A safety scanner sweeps a flat plane just above the floor. If it leans, it sees the floor or misses a foot, so its mount must let a fitter level it on the truck.

- The scanner is 90 mm wide and weighs 1.2 kg.
- Each side has two M5 threads at the same height, 48.5 and 78.5 mm ahead of the truck's upright wall.
- The scanner's case ends 22 mm above these threads; only its plug, 16 mm wide and in the middle, stands higher.
- The wall has two M5 threads, 28 mm either side of the scanner's centre and 36 mm above the scanner's own.
- Adjustment: about 3° each way in roll and in pitch.
- Every screw must be reached from in front or from the side.
- At two of the three places a guard encloses it, with its inner faces 56 mm from centre.
- Three per truck, 450 a year.

A U folded from 4 mm S235 holds the scanner by both flanks and turns every screw head outward. Its cheeks are 90 mm apart inside, to fit the case, and 98 mm outside, which leaves 7 mm a side for screw heads under the guard.

Levelling needs no extra parts. In each pair of screws, one has a round 5.5 mm hole as a pivot and the other a short upright slot:

- In the cheeks the slot gives ±1.5 mm at 30 mm from the pivot, or 2.9° of pitch.
- In the back it gives ±3 mm at 56 mm, or 3.1° of roll.

The cheeks are only 36 mm high and end 10 mm past the front screw. The back rises above them, so the wall screws stand clear over the cheeks, with their centres 14 mm above the scanner's case, and can be turned from the front.

The part in CadQuery (millimetres):

```python
"""Scanner bracket. All its screws are reached from outside; the slots set roll and pitch by 3 degrees each way.

x points away from the wall and is 0 on the scanner's upright axis, 73.5 ahead of the wall; y is 0 at the scanner's centre; z is 0 at 200 below the scanner's threads.
"""

from math import sqrt
import cadquery as cq

HALF = 450  # half the width
SKIN = 8
INNER = HALF - SKIN
NOTCH_X = 597
CORNER_X, CORNER_Y = 690, HALF + 3  # outside the side plates and ahead of the bumper, so that all 270 degrees are free
CORNER_BACK = (CORNER_X + CORNER_Y - NOTCH_X - INNER) / sqrt(2)  # from the scanner's axis back to the truck's wall
SCANNER_W = 90
BRACKET_T = 4
SCANNER_SCREWS, BRACKET_SCREWS = [(-25, 200), (5, 200)], [(-28, 236), (28, 236)]  # a hole and a slot each, to level the scan

t, (hole, (y, z)), (pivot, (x, middle)) = BRACKET_T, BRACKET_SCREWS, SCANNER_SCREWS
knee, low, top = SCANNER_W / 2 - t, middle - 18, middle + 18
length = CORNER_BACK + x + 10
width = SCANNER_W + 2 * t

# the two cheeks, bent forward from the back
inside = (
    cq.Workplane("XY", origin=(t - CORNER_BACK, 0, low))
    .box(length, SCANNER_W, top - low, centered=(False, True, False))
    .edges("|Z and <X")
    .fillet(t)
)
bracket = (
    cq.Workplane("XY", origin=(-CORNER_BACK, 0, low))
    .box(length, width, top - low, centered=(False, True, False))
    .edges("|Z and <X")
    .fillet(2 * t)
    .cut(inside)
    .edges("|Y and >X")
    .fillet(8)
)

# the back, up to its screws
back = (
    cq.Workplane("XY", origin=(-CORNER_BACK, 0, low))
    .box(t, 2 * knee, z + 12 - low, centered=(False, True, False))
    .edges("|X and >Z")
    .fillet(5)
)
bracket = bracket.union(back)

# a hole and a slot through both cheeks
cheek = cq.Workplane("XZ")
bracket = bracket.cut(cheek.pushPoints([pivot]).circle(5.5 / 2).extrude(width, both=True))
bracket = bracket.cut(cheek.pushPoints([(x, middle)]).slot2D(3 + 5.5, 5.5, 90).extrude(width, both=True))

# a hole and a slot through the back
wall = cq.Workplane("YZ", origin=(-CORNER_BACK, 0, 0))
bracket = bracket.cut(wall.pushPoints([hole]).circle(5.5 / 2).extrude(t))
bracket = bracket.cut(wall.pushPoints([(y, z)]).slot2D(6 + 5.5, 5.5, 90).extrude(t))

result = bracket
```
